A box of 1.5 mm sheet has a removable cover with a foam gasket. The sheet is too thin to thread, and the gasket must always be squeezed by the same amount. Design the piece that solves both along one wall; the opposite wall gets another.

Datum: the closed cover's inner face, and the wall's inside. The cover's two M4 screws stand 102 mm apart, 9.5 mm in from the wall. The wall's edge stops 4 mm short of the cover and presses there into foam that is 6 mm thick when free. The foam reaches 4.5 mm in from the wall. The wall can be drilled, and a screwdriver reaches its outside. The closed cover's rim laps over that outside down to 11.5 mm, so screw heads must lie below it. The piece goes in after the machinery, which begins 40 mm below the cover.

Loads are the foam's push and ordinary knocks. Outdoor use, with dew inside. Forty a year.

If the cover lands on solid metal, the screws can be drawn tight and the foam still ends at 4 mm. So the part is a stop as well as a nut.

I mill it from 6061 as a shallow U: two end blocks, 12 mm wide and 22 mm deep, joined by a 4 mm web. The blocks' tops are the stops. The web keeps the two threads at their 102 mm while the piece is being fitted, and the open middle saves weight.

A step along the wall side, 5 mm wide and 6.5 mm deep, clears the foam even before it is squeezed.

Each block has two blind M4 threads, 10 mm deep: one from the top for the cover, one from the wall side for fixing. The second lies 17 mm down, below the end of the first hole, so the two don't meet. Its screw's head, 7.6 mm across, then starts 13.2 mm down, clear of the cover's rim. The bar is 14 mm thick, which leaves metal behind the side thread. The cover's threads are tapped in a jig.

The model, in FreeCAD:

```python
"""Housing bar. Screwed inside a wall, at x = 0, once the drive is in. The cover seats on its ends, at z = 0, and that sets the gasket's squeeze."""

import FreeCAD as App
import Part
from FreeCAD import Vector

SIDES = (-1, 1)
PITCH = {3: 0.5, 4: 0.7, 5: 0.8, 6: 1.0, 8: 1.25, 14: 2.0}  # ISO 261, coarse
GASKET_T = 6
HOUSING_T = 1.5
HOUSING_SCREW_IN, HOUSING_SCREW_Z = 11, (-114, -12)
BAR_END = (14, 12, 22)
BAR_WEB = 4
BAR_SCREW = 17
HOUSING_GASKET_W = 6
UP = Vector(0, 0, 1)
BACK = Vector(-1, 0, 0)


def bore(diameter, depth, point, out):
    """A hole from a point on a face, with out pointing out of the metal."""
    return Part.makeCylinder(diameter / 2, depth, point, -out)


def tapped(size, depth, point, out):
    """A blind thread, with its tapping hole two pitches deeper."""
    thread = bore(size, depth, point, out)
    return thread.fuse(bore(tap_drill(size), depth + 2 * PITCH[size], point, out))


def tap_drill(size):
    return {8: 6.8}.get(size, size - PITCH[size])


(width, end, depth), half = BAR_END, (HOUSING_SCREW_Z[1] - HOUSING_SCREW_Z[0]) / 2
length = 2 * half + end
bar = Part.makeBox(width, length, depth, Vector(0, -length / 2, -depth))

gap = 2 * half - end
opening = Part.makeBox(width, gap, 2 * (depth - BAR_WEB), Vector(0, -gap / 2, BAR_WEB - depth))
opening = opening.makeFillet(8, [e for e in opening.Edges if e.BoundBox.XLength > width / 2])
bar = bar.cut(opening)

bar = bar.cut(Part.makeBox(HOUSING_GASKET_W - 1, length, GASKET_T + 0.5, Vector(0, -length / 2, -GASKET_T - 0.5)))  # clear of the gasket
for way in SIDES:
    bar = bar.cut(tapped(4, 10, Vector(HOUSING_SCREW_IN - HOUSING_T, way * half, 0), UP))
    bar = bar.cut(tapped(4, 10, Vector(0, way * half, -BAR_SCREW), BACK))

result = bar.removeSplitter()
Part.show(result)
```
